This is a side wall with top flange of a moving gantry. It stiffens a rail bed and ties two end beams. Datum: middle of the inner face's lower edge; x inward, y lengthwise, to the right as seen from outside, mm.

- Bed edge on the inner face: M4 at z 5, y -30, 0, 150, ±60, ±120, ±180, ±210, ±240, ±270, ±304.
- End beams, |y| 310 to 348, with lugs that reach in to |y| 298, tops z 135: M4 at |y| 341, x 6 to 102 by 16; x 110, |y| 317, 329; x 50, |y| 305, 317, 329. Sideways M4 at |y| 304, z 61, 115. From x 116 the beams rise to z 143.
- A chuck passes overhead at z 145; a module moves beyond x 89; motors pass 1 from the inner face.
- For transport only, an M4 through the flange at x 66, y -100 clamps the module's carriage.
- Load: 95 N down, up to 2.5 kN lengthwise in a crash.
- Accelerates at 20 m/s², so mass counts.
- 50 a year.

Mass and stiffness pull against each other, so the 10 mm wall is a truss. Nine triangles and two end windows take out about 46% of its area, some 1 kg, and leave struts 14 mm wide.

The flange is 8 mm thick and ends at z 143, which keeps 2 mm under the chuck. The screws that fix it sit in 4.5 mm counterbores for 4 mm heads, so none stands up into that gap. Only the transport screw, in its plain hole, stands 4 mm above the flange, and it is taken out before the module moves. Its inner edge stops at x 86 to let the module pass. At the end beams it runs on to x 115.7, 0.3 mm short of their raised middle: sideways only the wall bears, so the part can't be forced between two faces there. Lengthwise the end beams stand 620 mm apart, and a wall of 620 mm would have no play between them. So the wall is 619.4 mm long and stops at |y| 309.7, 0.3 mm short of each beam. The screws' holes let the part shift by only 0.25 mm, so it stays clear of both.

Extruded 6061 angle already has the right shape, and no die is needed. It is sawn with some spare stock to hold it by, and milled in one set-up on a five-axis machine, so wall and flange stay square. It is then cut free and milled where it was held. Then it is anodised.

The part in CadQuery (millimetres):

```python
"""Truss. Wall and top flange of a C-profile.

Origin: middle of the outer face's lower edge. x runs outward, so the inner face lies at x -10; y and z are as in the brief.
"""

import cadquery as cq


def both(*values):
    return [side * v for v in values for side in (-1, 1)]


def row(count, pitch, middle=0):
    return [middle + (k - (count - 1) / 2) * pitch for k in range(count)]


def grid(*axes):
    us, vs = (a if isinstance(a, (list, tuple)) else [a] for a in axes)
    return [(u, v) for u in us for v in vs]


CLEAR = {3: 3.4, 4: 4.5, 5: 5.5, 6: 6.6, 8: 9, 10: 11, 12: 13.5, 16: 17.5}
COUNTERBORE = {3: 6, 4: 8, 5: 10, 6: 11, 8: 15, 10: 18}
SUNK = {3: 3.2, 4: 4.5, 5: 5}  # depth of a counterbore
GANTRY_X = 238
GANTRY_H = 143
FLANGE_T = 8
TRUSS_T = 10
UNDER_FLANGE = GANTRY_H - FLANGE_T
WINDOW_X, WINDOW_Y, WINDOW_R, END_T, CROWN_X = 142, 310, 20, 38, 112
CROWN_RELIEF = 0.3  # a flange stays clear of the end beams' crowns, so that in x the truss bears with its wall alone
END_RELIEF = 0.3  # the wall stops short of each end beam, so that it drops in between them
FLANGE_EDGE = CROWN_X + CROWN_RELIEF - GANTRY_X
TRUSS_PITCH, TRUSS_BAYS, TRUSS_LOW, TRUSS_HIGH, TRUSS_HALF, TRUSS_R, TRUSS_LAND = 119, 5, 26.5, 118, 44, 6, 0.5
TRUSS_END_WINDOW, TRUSS_NODE, FLANGE_HOLES = ((254, TRUSS_HIGH), (295, TRUSS_HIGH), (295, 32)), 3, grid((-76, -36), both(100, 300))
CORBEL_X = 178
TRUSS_TOP_SCREWS = grid(row(7, 16, 174), 341) + grid(118, (317, 329)) + grid(CORBEL_X, row(3, 12, 317))  # at each end; x from the gantry's middle
TRUSS_FOOT_SCREWS = grid([-30, 0, 150] + both(60, 120, 180, 210, 240, 270, 304), 5)
TRUSS_END_SCREWS, TRUSS_PIN_HOLES, TRUSS_PIN_D = grid(both(304), (61, 115)), grid(both(304), (31, 86)), 3


def top_screws():
    """Places (x, y) of the flange's screws at both ends, from this part's origin."""
    return [(x - GANTRY_X, s * y) for x, y in TRUSS_TOP_SCREWS for s in (-1, 1)]


def truss_windows():
    """Corners (y, z) and corner radius of the triangles in the wall."""
    whole = [([(y - TRUSS_HALF, base), (y + TRUSS_HALF, base), (y, tip)], TRUSS_R)
             for count, base, tip in ((TRUSS_BAYS, TRUSS_LOW, TRUSS_HIGH), (TRUSS_BAYS - 1, TRUSS_HIGH, TRUSS_LOW)) for y in row(count, TRUSS_PITCH)]
    return whole + [([(s * y, z) for y, z in TRUSS_END_WINDOW], TRUSS_R - 1) for s in (-1, 1)]


def foot_seats():
    """Corners (y, z) of the seats of the lower screws, which are open to the wall's edge."""
    r = COUNTERBORE[4] / 2
    return [[(y - r, -r), (y + r, -r), (y + r, z + r), (y - r, z + r)] for y, z in TRUSS_FOOT_SCREWS]


end = WINDOW_Y + END_T
wall_face = cq.Workplane("YZ")
flange_top = cq.Workplane("XY", origin=(0, 0, GANTRY_H))

flange = (
    cq.Workplane("XZ")
    .polyline([(0, UNDER_FLANGE), (0, UNDER_FLANGE + TRUSS_LAND), (-TRUSS_T, GANTRY_H), (FLANGE_EDGE, GANTRY_H), (FLANGE_EDGE, UNDER_FLANGE)])
    .close()
    .extrude(end, both=True)
)
wall = cq.Workplane("XY").box(TRUSS_T, 2 * (WINDOW_Y - END_RELIEF), UNDER_FLANGE, centered=(False, True, False)).translate((-TRUSS_T, 0, 0))
window = (
    cq.Workplane("XY", origin=(-GANTRY_X, 0, UNDER_FLANGE))
    .rect(2 * WINDOW_X, 2 * WINDOW_Y)
    .extrude(FLANGE_T)
    .edges("|Z")
    .fillet(WINDOW_R)
)
truss = flange.union(wall).cut(window)

for corners, radius in truss_windows():
    truss = truss.cut(cq.Workplane("YZ").polyline(corners).close().extrude(-TRUSS_T).edges("|X").fillet(radius))

for corners in foot_seats():
    seat = cq.Workplane("YZ").polyline(corners).close().extrude(-SUNK[4])
    truss = truss.cut(seat.edges("|X").edges(">Z").fillet(COUNTERBORE[4] / 2 - 0.5))

truss = (
    truss.copyWorkplane(wall_face)
    .pushPoints(grid(row(TRUSS_BAYS, TRUSS_PITCH), TRUSS_HIGH + TRUSS_NODE) + grid(row(TRUSS_BAYS - 1, TRUSS_PITCH), TRUSS_LOW - TRUSS_NODE))
    .hole(4, TRUSS_T)
    .copyWorkplane(wall_face)
    .pushPoints(TRUSS_PIN_HOLES)
    .hole(TRUSS_PIN_D, TRUSS_T)
    .copyWorkplane(wall_face)
    .pushPoints(TRUSS_FOOT_SCREWS)
    .hole(CLEAR[4], TRUSS_T)
    .copyWorkplane(wall_face)
    .pushPoints(TRUSS_END_SCREWS)
    .cboreHole(CLEAR[4], COUNTERBORE[4], SUNK[4], TRUSS_T)
    .copyWorkplane(flange_top)
    .pushPoints(FLANGE_HOLES)
    .hole(CLEAR[4], FLANGE_T)
    .copyWorkplane(flange_top)
    .pushPoints(top_screws())
    .cboreHole(CLEAR[4], COUNTERBORE[4], SUNK[4], FLANGE_T)
)

result = truss
```
